Between a robot torch's insulating barrel and its bent neck sits one connecting piece. z = 0 is the barrel's front face; the nozzle is at positive z.
- Barrel: Ø37 outside, M30 × 1.5 inner thread, 20 mm deep.
- Neck: hard brass tube, Ø14 × 1.5 mm. It must keep its hardness and never work loose.
- Through the neck runs a Ø10.9 insulating sleeve round the live conductor. It begins at z = −8.
- An insulator closes the rear: a Ø15.9 spigot, 10 mm long, ending at z = −8.
- Load: 150 N sideways on the nozzle, at z = 312.
- The torch gets hot near the nozzle; this end stays cooler.
- 1,000 a year.

What limits this joint is the neck tube. If it leaves the body at z = 31, the knock bends it there with 150 × 281 = 42,000 N·mm, and its 167 mm³ see 253 MPa. Annealed brass would yield, so the tube is soft-soldered, not brazed. A socket 22 mm deep, 0.1 mm wider than the tube, gives the solder its gap and the tube its support.

C360 brass takes solder well and turns fast, and the whole body is one turned piece from bar, 49 mm long.

The rear is an M30 × 1.5 spigot, 18 mm long, with a relief of Ø27.6 so that the Ø38 head seats on the barrel's face. In the relief the knock makes 46,800 / 2,012 = 23 MPa.

Behind the neck's socket the bore narrows to 11 mm for the sleeve, and the neck stands on that step. At the back it opens to 16 mm for the insulator.

CAD program (build123d, mm):

```python
"""Torch body. The barrel's front face, z = 0 in the brief, is at z = 159 here; the nozzle is at greater z."""

import math
from build123d import *

LEAD = 0.5  # lead-in chamfer
SOLDER_PLAY = 0.1
PITCH = {2: 0.4, 2.5: 0.45, 3: 0.5, 4: 0.7, 5: 0.8, 6: 1, 8: 1.25, 10: 1, 12: 1, 14: 1.5}
BARREL_END = 159
BODY_D, BODY_END, BODY_THREAD, BODY_SPIGOT = 38, 190, 30, 18
NECK_WALL = 1.5
NECK_SEAT = 22
BODY_Z = BARREL_END - BODY_SPIGOT
INSULATOR_D, INSULATOR_END = 16, 151  # its spigot in the body
NECK_D = 14
NECK_BORE, NECK_Z = NECK_D - 2 * NECK_WALL, BODY_END - NECK_SEAT


def corners(profile):
    """A profile's corners as (diameter, z). A third number in a corner chamfers it."""
    points = []
    for before, (d, z, *bevel), after in zip(profile[-1:] + profile, profile, profile[1:] + profile):
        if not bevel:
            points.append((d, z))
        for other in (before, after) if bevel else ():
            share = bevel[0] / math.hypot((other[0] - d) / 2, other[1] - z)
            points.append((d + (other[0] - d) * share, z + (other[1] - z) * share))
    return points


def half_section(profile, plane=Plane.XZ):
    with BuildSketch(plane) as sketch:
        add(Face(Wire.make_polygon([(d / 2, z) for d, z in corners(profile)])))
    return sketch.sketch


def core_depth(holes):
    """How deep the tap drill's full diameter goes."""
    return holes.depth + 3 * PITCH[holes.d]


def drill(*groups):
    """Cuts groups of holes into the part that is being built."""
    for holes in groups:
        d, depth = holes.d, holes.depth
        mouth = [(d, 0)]
        if holes.head:
            mouth = [(holes.head[0], 0), (holes.head[0], -holes.head[1]), (d, -holes.head[1])]
        if holes.sink:
            mouth = [(holes.sink, 0), (d, (d - holes.sink) / 2)]
        floor = [(0, -depth)]
        if holes.blind and holes.how == "tap":
            core = d - PITCH[d]
            floor = [(core, -depth), (core, -core_depth(holes)), (0, -core_depth(holes) - 0.18 * core)]
        if holes.blind and holes.how == "ream":
            floor = [(d - 0.2, -depth), (d - 0.2, -depth - 0.6), (0, -depth - 0.6 - 0.18 * (d - 0.2))]
        outline = Wire.make_polygon([(across / 2, 0, z) for across, z in [(0, 0), *mouth, (d, -depth), *floor]])
        with Locations(*[holes.face.location * Pos(*place) for place in holes.places]):
            add(Solid.revolve(Face(outline), 360, Axis.Z), mode=Mode.SUBTRACT)


def turned(profile, *holes):
    """A round piece: its half section revolved, then drilled."""
    with BuildPart() as piece:
        revolve(half_section(profile), Axis.Z)
        drill(*holes)
    return piece.part


def torch_body_profile():
    relief = BODY_THREAD - 2.4
    return [(INSULATOR_D, BODY_Z, LEAD), (BODY_THREAD, BODY_Z, 1), (BODY_THREAD, BARREL_END - 3), (relief, BARREL_END - 3), (relief, BARREL_END), (BODY_D, BARREL_END), (BODY_D, BODY_END, 1.5),
            (NECK_D + SOLDER_PLAY, BODY_END, LEAD), (NECK_D + SOLDER_PLAY, NECK_Z), (NECK_BORE, NECK_Z), (NECK_BORE, INSULATOR_END + 0.5), (INSULATOR_D, INSULATOR_END + 0.5)]


result = turned(torch_body_profile())
```
